A servo motor drives a machine's gear wheel through a wall, and the wheel lies farther out than the motor's shaft reaches. Datum: the shoulder on the motor's shaft, in mm.

- Shaft 9 j6, 20 long, with a 3 × 3 key from 2 to 20 and an M3 thread in its end. The shoulder's flat face is 11 across, and a lead-in behind it widens to 12.
- Mating wheel: module 0.5, 20° pressure angle, set for a pitch circle of 38 on this part. Its teeth need 10 of width, from 27 to 37.
- The part must pass a 40 bore when the motor is withdrawn.
- An M3 screw with a washer 13 across and 2 thick holds it endways.
- 1.0 N m peak either way, 150 N sideways at mid-tooth, up to 8,000 rpm.
- Splashed oil.
- 2,000 a year.

A pitch circle of 38 at module 0.5 fixes 76 teeth and a tip diameter of 39, which passes the 40 mm bore with 0.5 to spare all round. The teeth sit at the end of a long hub, since they start 7 mm beyond the shaft.

The peak torque puts 1.0 / 0.019 = 53 N on a tooth. Even the whole 150 N on one tooth gives about 150 / (10 × 0.5 × 0.43) = 70 MPa, so plain C45 is strong enough. Wear of the unhardened flanks is to be tested. The blank is turned, the keyway broached and the teeth hobbed.

The hub is 18 mm across and leaves 3.1 mm outside the keyway. From the outer end a 14 mm well goes down to 20.5. It takes the washer and the screw head. Its floor is 0.5 mm beyond the shaft's end, so the washer presses the pinion against the shoulder and never bottoms on the shaft.

CAD program (CadQuery, mm):

```python
"""Pinion."""

import math
import cadquery as cq

LEAD = 0.5  # chamfers at the hub's end and the well's mouth
BREAK = 0.3  # broken edges
NOSE_D = 9
KEYS = {2: (1.2, 1), 3: (1.8, 1.4), 5: (3, 2.3)}  # DIN 6885: depths in shaft and hub, by the key's width
SLIP_FIT = 0.02
NOSE_KEY = (3, 18)
MODULE, TEETH, FACE_W, PINION_L = 0.5, 76, 10, 37
PINION_HUB_D, PINION_SEAT_L, PINION_WELL_D = 18, 20.5, 14


def polar(r, angle):
    return r * math.cos(math.radians(angle)), r * math.sin(math.radians(angle))


def turned(points):
    """Half a section through (radius, height) points, revolved about Z."""
    return cq.Workplane("XZ").polyline(points).close().revolve(360, (0, 0, 0), (0, 1, 0))


def hub_keyway(d, width, length):
    """The keyway in a hub's bore, toward +X."""
    return cq.Workplane("XY").box(d / 2 + KEYS[width][1], width + SLIP_FIT, length, centered=(False, True, False))


def tooth_outline(z):
    """Involute teeth, 20 degrees, with a gap's middle half a pitch from +X."""
    pitch_r = MODULE * TEETH / 2
    base, root, tip = pitch_r * math.cos(math.radians(20)), pitch_r - 1.25 * MODULE, pitch_r + MODULE

    def half(r):
        roll = math.acos(base / r)
        return 90 / TEETH + math.degrees(math.tan(math.radians(20)) - math.radians(20) - math.tan(roll) + roll)

    teeth = cq.Workplane("XY", origin=(0, 0, z)).moveTo(*polar(root, -half(root)))
    for k in range(TEETH):
        a = 360 * k / TEETH
        rising, falling = ([polar(r, a + side * half(r)) for r in (root, pitch_r, tip)] for side in (-1, 1))
        teeth = (
            teeth.threePointArc(rising[1], rising[2])
            .lineTo(*falling[2])
            .threePointArc(falling[1], falling[0])
            .lineTo(*polar(root, a + 360 / TEETH - half(root)))
        )
    return teeth.close()


PINION_R = (NOSE_D + SLIP_FIT) / 2
PINION_HUB = [(PINION_HUB_D / 2 - LEAD, 0), (PINION_HUB_D / 2, LEAD), (PINION_HUB_D / 2, PINION_L - FACE_W)]
PINION_WELL = [(PINION_WELL_D / 2 + LEAD, PINION_L), (PINION_WELL_D / 2, PINION_L - LEAD), (PINION_WELL_D / 2, PINION_SEAT_L), (PINION_R, PINION_SEAT_L)]
PINION_BORE = [(PINION_R, BREAK), (PINION_R + BREAK, 0)]

result = (
    tooth_outline(PINION_L - FACE_W)
    .extrude(FACE_W)
    .union(turned([(0, 0), *PINION_HUB, (0, PINION_L - FACE_W)]))
    .cut(turned([(0, PINION_L), *PINION_WELL, *PINION_BORE, (0, 0)]))
    .cut(hub_keyway(NOSE_D, NOSE_KEY[0], PINION_SEAT_L))
)
```
